This wheel turns a robot's forearm tube. The datum is the tube's rear end face, with distances to the rear. The face has a 42 mm bore, in which a small bearing starts 4 mm deep and must be kept in, and eight M8 threads at 30.5 mm radius. An 80 mm bore bearing on the tube's outside, with its shim, must be clamped too. The driving pinion has 17 teeth of module 1.5 at 108 mm centre distance, toothed from 8 to 50 mm. A separate toothed ring of 140 mm bore sits against the wheel at 30 mm; eight M6 screws at 80 mm radius fix it after it has been turned to take out the play. A 30 mm shaft passes through the middle, sealed by a 42 × 7 mm lip seal. Peak torque is 390 N m, in oil. Build 1,000 a year.

The centre distance leaves 127 teeth. They are 20 mm wide, from 10 to 30 mm, and the ring takes the rest of the pinion. At peak the tooth force is 390 / 0.095 = 4.1 kN, about 300 MPa at the root if this wheel carries it alone. Case-hardened 16MnCr5 bears that, and a drop-forged blank saves turning a 193.5 mm disc from bar.

A 92 mm hub meets the tube and presses on the shim of the 80 mm bearing. A 4 mm spigot centres the wheel in the tube's bore and shuts in the small bearing. A second spigot at the rear centres the loose ring, whose M6 threads go through the toothed rim.

The web is 13 mm thick, with the seal's seat in its middle. Eight M8 screws at about 27 kN each hold 8 × 27,000 × 0.15 × 0.0305 = 990 N m by friction. The front spigot and its face are ground first, and the rear spigot, seal seat and teeth are then ground true to them.

The part in build123d (millimetres):

```python
"""Roll gear. z runs forward along the tube's axis; the tube's rear end face lies at z = 172."""

import math
from typing import NamedTuple
from build123d import *

PLAY = 0.04
LEAD_IN = 0.5
PITCH = {3: 0.5, 4: 0.7, 5: 0.8, 6: 1, 8: 1.25, 10: 1.5, 12: 1.75, 16: 2}
CLEARANCE = {3: 3.4, 4: 4.5, 5: 5.5, 6: 6.6, 8: 9, 10: 11, 12: 13.5, 16: 17.5}
ROLL_MODULE = 1.5
ROLL_WHEEL = 127
ROLL_GEAR_X = 142
ROLL_GEAR_END = 162
TUBE_REAR = 172
OUTER_BEARING = (30, 42, 7)
OUTER_SEAL = (30, 42, 7)
Y = Vector(0, 1, 0)
Z = Vector(0, 0, 1)


def spot(axis, level, u=0, v=0):
    """The point at a level along an axis; u and v are the other two coordinates, in the order x, y, z."""
    return Vector(level, u, v) if axis.X else Vector(u, level, v) if axis.Y else Vector(u, v, level)


def polar(r, angle, centre=(0, 0)):
    return centre[0] + r * math.cos(math.radians(angle)), centre[1] + r * math.sin(math.radians(angle))


def ring(r, angles, centre=(0, 0)):
    return [polar(r, a, centre) for a in angles]


def oblong(u0, u1, v0, v1, r=0):
    return [(u0, v0, r), (u1, v0, r), (u1, v1, r), (u0, v1, r)]


def outline(axis, level, corners):
    """A face across an axis, from corners (u, v) or (u, v, radius)."""
    points = [spot(axis, level, *c[:2]) for c in corners]
    ends, edges = [], []
    for k, (p, c) in enumerate(zip(points, corners)):
        r = c[2] if len(c) > 2 else 0
        a, b = (points[k - 1] - p).normalized(), (points[(k + 1) % len(points)] - p).normalized()
        half = math.radians(a.get_angle(b)) / 2
        ends.append((p + a * (r / math.tan(half)), p + b * (r / math.tan(half)), r and p + (a + b).normalized() * (r / math.sin(half) - r)))
    for k, (start, end, middle) in enumerate(ends):
        if (start - end).length > 1e-6:
            edges.append(Edge.make_three_point_arc(start, middle, end))
        if (end - ends[(k + 1) % len(ends)][0]).length > 1e-6:
            edges.append(Edge.make_line(end, ends[(k + 1) % len(ends)][0]))
    return Face(Wire(edges))


def inset(corners, by):
    """The same corners with every side moved inward."""
    points = [Vector(*c[:2]) for c in corners]
    hand = math.copysign(1, sum(points[k - 1].cross(p).Z for k, p in enumerate(points)))
    moved = []
    for k, (p, c) in enumerate(zip(points, corners)):
        a, b = (p - points[k - 1]).normalized(), (points[(k + 1) % len(points)] - p).normalized()
        q = p + Z.cross(a + b) * (hand * by / (1 + a.dot(b)))
        r = c[2] if len(c) > 2 else 0
        moved.append((q.X, q.Y, r and max(r - by * math.copysign(1, hand * a.cross(b).Z), 2)))
    return moved


def lofted(axis, sections, ruled=True):
    """A solid through sections (level, corners)."""
    return Solid.make_loft([outline(axis, level, corners).outer_wire() for level, corners in sections], ruled)


def prism(axis, start, end, corners, draft=0):
    if draft:
        return lofted(axis, [(start, corners), (end, inset(corners, abs(end - start) * math.tan(math.radians(draft))))])
    return Solid.extrude(outline(axis, start, corners), spot(axis, end - start))


def chamfered(profile):
    """Corners (radius, z) of a turned profile that is given as (diameter, z) or (diameter, z, chamfer)."""
    points, corners = [Vector(c[0] / 2, c[1]) for c in profile], []
    for k, (p, c) in enumerate(zip(points, profile)):
        near = [p + (q - p).normalized() * c[2] for q in (points[k - 1], points[(k + 1) % len(points)])] if len(c) > 2 else [p]
        corners += [(q.X, q.Y) for q in near]
    return corners


def half_section(profile):
    return outline(Y, 0, chamfered(profile))


class Holes(NamedTuple):
    """Holes whose mouths lie at a level and look toward out.
    kind: drill, through, flat (flat floor), seat (finished to size, with a lead-in), plain seat, ream, ream through, tap, tap through, sink, groove."""
    out: Vector
    level: float
    at: list
    d: float
    depth: float
    kind: str = "through"
    above: float = 0  # metal that is cleared over the mouth
    rough: float = 0  # the hole that is there before
    pitch: float = 0

    def lead(self):
        return self.pitch or PITCH[self.d]

    def profile(self):
        r, top = self.d / 2, [(0, self.above), (self.d / 2, self.above)]
        if self.kind == "seat":
            top = [(0, self.above + 0.1), (r + LEAD_IN, self.above + 0.1), (r + LEAD_IN, 0), (r, -LEAD_IN)]
        if self.kind == "sink":
            return top + [(0, -r)]
        if self.kind == "drill":
            return top + [(r, -self.depth), (0, -self.depth - 0.364 * r)]
        if self.kind == "ream" and self.rough:  # reamed as deep as it is drilled
            return top + [(r, -self.depth - 1), (0, -self.depth - 1 - 0.364 * r)]
        if self.kind in ("tap", "ream"):
            core, deeper = (r - self.lead() / 2, 3 * self.lead()) if self.kind == "tap" else (r - 0.05, 1)
            return top + [(r, -self.depth), (core, -self.depth), (core, -self.depth - deeper), (0, -self.depth - deeper - 0.364 * core)]
        return top + [(r, -self.depth), (0, -self.depth)]

    def solids(self):
        tool = Solid.revolve(outline(Y, 0, self.profile()), 360, Axis.Z)
        return [facing(self.out, self.level, p) * tool for p in self.at]


def facing(out, level=0, centre=(0, 0), angle=0):
    """The place of a round piece: its z along out, its x at an angle from u toward v."""
    return Plane(spot(out, level, *centre), x_dir=spot(out, 0, *polar(1, angle)), z_dir=out).location


def cut(*solids):
    add(list(solids), mode=Mode.SUBTRACT)


def machine(features):
    for out in dict.fromkeys(tuple(feature.out) for feature in features):
        cut(*[solid for feature in features if tuple(feature.out) == out for solid in feature.solids()])


def passing(out, level, at, screw, depth):
    return Holes(out, level, at, CLEARANCE[screw], depth)


PRESSURE = math.radians(20)
BACKLASH = 0.04  # mm off each spur tooth
KEY_DEPTHS = {4: (2.5, 1.8), 5: (3, 2.3), 6: (3.5, 2.8), 8: (4, 3.3)}  # DIN 6885: in the shaft, in the hub


def half_tooth(r, module, teeth, backlash):
    """Half the angle that an involute tooth takes up at a radius."""
    pressure = math.acos(min(module * teeth / 2 * math.cos(PRESSURE) / r, 1))
    return (math.pi / 2 - backlash / module) / teeth + math.tan(PRESSURE) - PRESSURE - math.tan(pressure) + pressure


def tip_d(module, teeth):
    return module * (teeth + 2)


def tooth_gaps(module, teeth, level, backlash):
    """What the hob takes from round a spur gear; a tooth points along +x."""
    pitch = module * teeth / 2
    root, tip = pitch - 1.25 * module, pitch + 1.05 * module
    foot = max(root, pitch * math.cos(PRESSURE))
    edges = []
    for k in range(teeth):
        def point(r, side, k=k):
            return Vector(*polar(r, 360 * k / teeth + side * math.degrees(half_tooth(r, module, teeth, backlash))), level)
        for side in (-1, 1):
            edges.append(Edge.make_three_point_arc(*(point(r, side) for r in (foot, pitch, tip))))
            if foot > root:
                edges.append(Edge.make_line(point(root, side), point(foot, side)))
        edges += [Edge.make_line(point(tip, -1), point(tip, 1)), Edge.make_line(point(root, 1), point(root, -1, k + 1))]
    return Face(Wire.make_circle(tip + module, Plane.XY.offset(level)), [Wire(edges)])


class Round(NamedTuple):
    """A turned piece: its profile, and what is cut into it afterwards."""
    profile: list
    features: list = []
    teeth: tuple = ()  # module, count, from, to
    keyway: tuple = ()  # bore, width, and where it ends if it is blind
    backlash: float = BACKLASH


ROLL_SCREWS = ring(30.5, range(0, 360, 45))
OUTER_REAR_X = TUBE_REAR + 4
ROLL_WEB = ROLL_GEAR_X + 7
ROLL_TIP = tip_d(ROLL_MODULE, ROLL_WHEEL)
RING_BORE = 140
RING_SCREWS = ring(80, range(0, 360, 45))
ROLL_GEAR = Round([(OUTER_SEAL[1], ROLL_WEB, LEAD_IN), (130, ROLL_WEB), (130, ROLL_GEAR_X - 5, LEAD_IN), (RING_BORE - PLAY, ROLL_GEAR_X - 5, LEAD_IN), (RING_BORE - PLAY, ROLL_GEAR_X),
                   (ROLL_TIP, ROLL_GEAR_X, LEAD_IN), (ROLL_TIP, ROLL_GEAR_END, LEAD_IN), (92, ROLL_GEAR_END), (92, TUBE_REAR, LEAD_IN), (OUTER_BEARING[1] - PLAY, TUBE_REAR),
                   (OUTER_BEARING[1] - PLAY, OUTER_REAR_X, LEAD_IN), (38, OUTER_REAR_X), (38, ROLL_WEB + OUTER_SEAL[2]), (OUTER_SEAL[1], ROLL_WEB + OUTER_SEAL[2])],
                  [passing(Z, TUBE_REAR, ROLL_SCREWS, 8, TUBE_REAR - ROLL_WEB), Holes(Z, ROLL_GEAR_END, RING_SCREWS, 6, ROLL_GEAR_END - ROLL_GEAR_X, "tap through")],
                  (ROLL_MODULE, ROLL_WHEEL, ROLL_GEAR_X, ROLL_GEAR_END))


def point(frame, *p):
    return [round(v, 4) for v in (frame * Pos(Vector(*p))).position]


piece = ROLL_GEAR

with BuildPart() as part:
    revolve(half_section(piece.profile), Axis.Z)
    machine(piece.features)
    if piece.keyway:
        bore, key, *blind = piece.keyway
        ends = [c[1] for c in piece.profile]
        cut(prism(Z, min(ends), max(blind or ends), oblong(0, bore / 2 + KEY_DEPTHS[key][1], -key / 2, key / 2)))
    if piece.teeth:
        module, count, start, end = piece.teeth
        extrude(tooth_gaps(module, count, start, piece.backlash), end - start, dir=Z, mode=Mode.SUBTRACT)

result = part.part
```
